- Lower member of a soldering robot's bridge; it joins an upright web to two columns. 20 a year.
- Datum: underside, front edge, midway between the columns; x right, y back.
- Columns 30 wide at x ±135, y 0 to 60. Each has M6 threads at ±7.5 from its centre in x, y 10 and 50, and 5 mm dowels at y 19 and 41 standing 6 mm proud.
- Web 8 mm thick, centred at y 31, with M4 threads in its lower edge every 70 mm from x -225 to 195.
- End plates at x -245 and 215, screwed on with M4 at y 18 and 80.
- Face sheet: M3 at x -125 and 95. Rear sheet, at y 98: M3 at x -215, -15 and 185. These screws and the end plates' lie 5 mm above the underside.
- Cable fittings from below: M20 at x -111, M12 at x -41, both y 80.
- Load: 13 kg of bridge, head and tool, 185 N along x, and at worst a stalled tip pushing 280 N up at y -130.

Nearly everything here is a flat face with holes, so I saw it from aluminium flat bar, face both edges and cut one groove.

The plate is 460 x 98 x 10 mm. A groove 8.04 wide and 2 deep locates the web along its whole length, so the seven M4 screws only clamp. Their heads are sunk 4.5 mm. They have to be: the one at x 125 lies over the right column's top.

The dowels fix the bridge on the columns. Each column gets one reamed hole and one short slot, because two round holes would fight over the spacing. These seats are 7 mm deep, the round ones drilled to 8, which 10 mm of plate still covers. The 185 N goes into four dowels, under 50 N each. A stalled tip pulls the four front M6 screws with 280 x 190 / 50 = 1,060 N together.

Ten millimetres also gives the edge threads room: an M4 in the end has 3 mm above and below it. Sideways one is tight: the M3 hole at x -125, drilled 8 mm deep, runs about 1 mm into the M6 hole at x -127.5. Its screw ends at y 6, short of that, so the thread holds; drill and tap it before the M6 hole, so that the small drill doesn't wander.

The part in CadQuery (millimetres):

```python
"""Beam bottom plate. Its origin is the underside's front left corner, so x on the solid is the brief's x plus 245."""

import math
import cadquery as cq

PITCH = {3: 0.5, 4: 0.7}
CLEARANCE = {4: 4.5, 6: 6.6}
COUNTERBORE = {4: 8.2}
lead_in = 0.4
pin_fit = 0.02
slot_fit, groove_deep = 0.04, 2  # the groove's width over the web's thickness; its depth
bed_t = 8
column_x = 135
column_front = 380
column_d, column_screw, column_dowel = 60, (7.5, 20), (9, 11)
bridge_x, face_t, end_t = (-255, 225), 2, 10
beam_back, beam_flange, x_seat, web_screw_pitch = 478, 10, 407, 70
beam_x = (bridge_x[0] + end_t, bridge_x[1] - end_t)
face_mid_x = (-125, 95)
conduit_x = -111
lead_x = -41
conduit_y = 460

# the same places on the plate
length, width = beam_x[1] - beam_x[0], beam_back - column_front
web_y = x_seat + bed_t / 2 - column_front
columns = [x - beam_x[0] for x in (-column_x, column_x)]
column_y = column_d / 2
dowel_y, slot_y = column_y - column_dowel[1], column_y + column_dowel[1]
gland_y = conduit_y - column_front
web_screws = [(length / 2 + k * web_screw_pitch, web_y) for k in range(-3, 4)]
column_top_screws = [
    (x + dx, column_y + dy)
    for x in columns
    for dx in (-column_screw[0], column_screw[0])
    for dy in (-column_screw[1], column_screw[1])
]
end_screws = [(y, beam_flange / 2) for y in (18, width - 18)]
face_screws = [(x - beam_x[0], beam_flange / 2) for x in face_mid_x]
beam_cover_screws = [
    ((bridge_x[0] + bridge_x[1]) / 2 + k * 200 - beam_x[0], beam_flange / 2) for k in (-1, 0, 1)
]


def tapped(face, places, d, screw_length, grip, inward):
    """The threads for a set of screws; a blind one runs 1.5 pitches past the tip, and its drill 2 more.

    inward is 1 where the face's normal points into the plate, else -1.
    """
    pitch = PITCH[d]
    depth = math.ceil(2 * (screw_length - grip + 1.5 * pitch)) / 2
    thread = face.pushPoints(places).circle(d / 2).extrude(inward * depth)
    drill = face.pushPoints(places).circle((d - pitch) / 2).extrude(inward * (depth + 2 * pitch))
    return thread.union(drill)


# A plate with a groove for the web's edge
groove = cq.Workplane("XY").box(length, bed_t + slot_fit, groove_deep, centered=(False, True, False))
plate = (
    cq.Workplane("XY")
    .box(length, width, beam_flange, centered=False)
    .cut(groove.translate((0, web_y, beam_flange - groove_deep)))
)

# Web screws, their heads sunk in the underside, and the column's screws
plate = (
    plate.pushPoints(web_screws).circle(CLEARANCE[4] / 2).cutThruAll()
    .pushPoints(web_screws).circle(COUNTERBORE[4] / 2).cutBlind(beam_flange - groove_deep - 3.5)
    .pushPoints(column_top_screws).circle(CLEARANCE[6] / 2).cutThruAll()
)

# For each column a reamed hole and a short slot
dowels = [(x, dowel_y) for x in columns]
plate = (
    plate.pushPoints(dowels).circle(4.8 / 2).cutBlind(8)
    .pushPoints(dowels).circle((5 + pin_fit) / 2).cutBlind(7)
    .edges(cq.selectors.BoxSelector((columns[0] - 1, dowel_y - 1, -0.1), (columns[1] + 1, dowel_y + 1, 0.1)))
    .chamfer(lead_in)
    .pushPoints([(x, slot_y) for x in columns])
    .slot2D(1.5 + 5 + 2 * pin_fit, 5 + 2 * pin_fit, 90)
    .cutBlind(7)
)

plate = (
    plate.pushPoints([(conduit_x - beam_x[0], gland_y)]).circle(20 / 2).cutThruAll()  # M20 x 1.5
    .pushPoints([(lead_x - beam_x[0], gland_y)]).circle(12 / 2).cutThruAll()  # M12 x 1.5
)

# The threads for the bridge's ends, face and cover
left = cq.Workplane("YZ")
right = cq.Workplane("YZ", origin=(length, 0, 0))
front = cq.Workplane("XZ")
back = cq.Workplane("XZ", origin=(0, width, 0))
plate = (
    plate.cut(tapped(left, end_screws, 4, 16, 5.5, 1))
    .cut(tapped(right, end_screws, 4, 16, 5.5, -1))
    .cut(tapped(front, face_screws, 3, 8, face_t, -1))
    .cut(tapped(back, beam_cover_screws, 3, 8, face_t, 1))
)

result = plate
```
